Between a microscope's stand and each of its 62 mm coarse focus knobs sits a ring, the same on both sides, 6,000 a year: the left one sets the friction that keeps the focus from sinking, and the right one only fills the gap. Measured outward from the stand's face, the M24 × 1 thread of a fixed sleeve reaches to 7 mm, and the sleeve runs on, 16 mm thick as far as 14 mm, and ends in an M14 × 0.5 thread at 17 mm; the friction washer that must be pressed begins at 9.5 mm, a 56 mm plate that turns with the knob at 10 mm, and the knob's rim at 10.5 mm. In between go a 1 mm thrust washer and a wave washer, both 30 mm across, the latter 1.2 mm high when free and giving 55 N at 0.6 mm; the ring is adjusted from outside with the knobs in place, and must then stay put.

The ring has to press a spring by a small, adjustable amount and then lock. It is a plain round part, turned from 6061-T6, cross-drilled and anodised black.

It screws on the sleeve's M24 × 1 thread. The wave washer gives 55 N over 0.6 mm, so a tenth of a turn, 0.1 mm, changes the force by about 9 N: fine enough to set by feel. A recess 31 mm wide and 1.5 mm deep keeps both washers centred. Its floor lies 7.9 mm from the stand when the spring is at 0.6 mm.

The ring is 62 mm across, flush with the knob, and 8.9 mm long. That leaves 0.5 mm to the stand, 0.6 mm to the plate and 1.1 mm to the knob's rim, so it touches none of them while it is adjusted.

A 3.2 mm radial hole leads to an M3 thread that opens into the bore. A set screw there locks the ring on the sleeve, with a nylon tip that spares the sleeve's thread, and its key, left in the hole, serves as the lever that turns the ring.

The model, in OpenSCAD:

```openscad
// Tension ring. z = 0 is its end toward the stand, 0.5 mm from the stand's face; z points outward.

$fn = 180;

eps = 0.01;

RING_THREAD = 24;
TENSION_RING = [62, 8.9];  // d, height
recess = [31, 7.4];        // d, from z
ease = 0.3;                // broken edges

module rod(at, d, length) {
    translate(at) rotate([0, -90, 0]) cylinder(d = d, h = length);
}

module contours() {
    outside = TENSION_RING[0] / 2;
    top = TENSION_RING[1];
    inside = RING_THREAD / 2;
    step = recess[0] / 2;
    floor_z = recess[1];

    polygon([
        [outside - ease, 0],
        [outside, ease],
        [outside, top - ease],
        [outside - ease, top],
        [step + ease, top],
        [step, top - ease],
        [step, floor_z],
        [inside + ease, floor_z],
        [inside, floor_z - ease],
        [inside, ease],
        [inside + ease, 0]
    ]);
}

// the key of the lock screw turns the ring too
module tension_ring_holes() {
    rod([31 + eps, 0, 3.5], 3.2, 12 + eps);
    rod([19 + eps, 0, 3.5], 3, 8 + eps);
}

difference() {
    rotate_extrude() contours();
    tension_ring_holes();
}
```
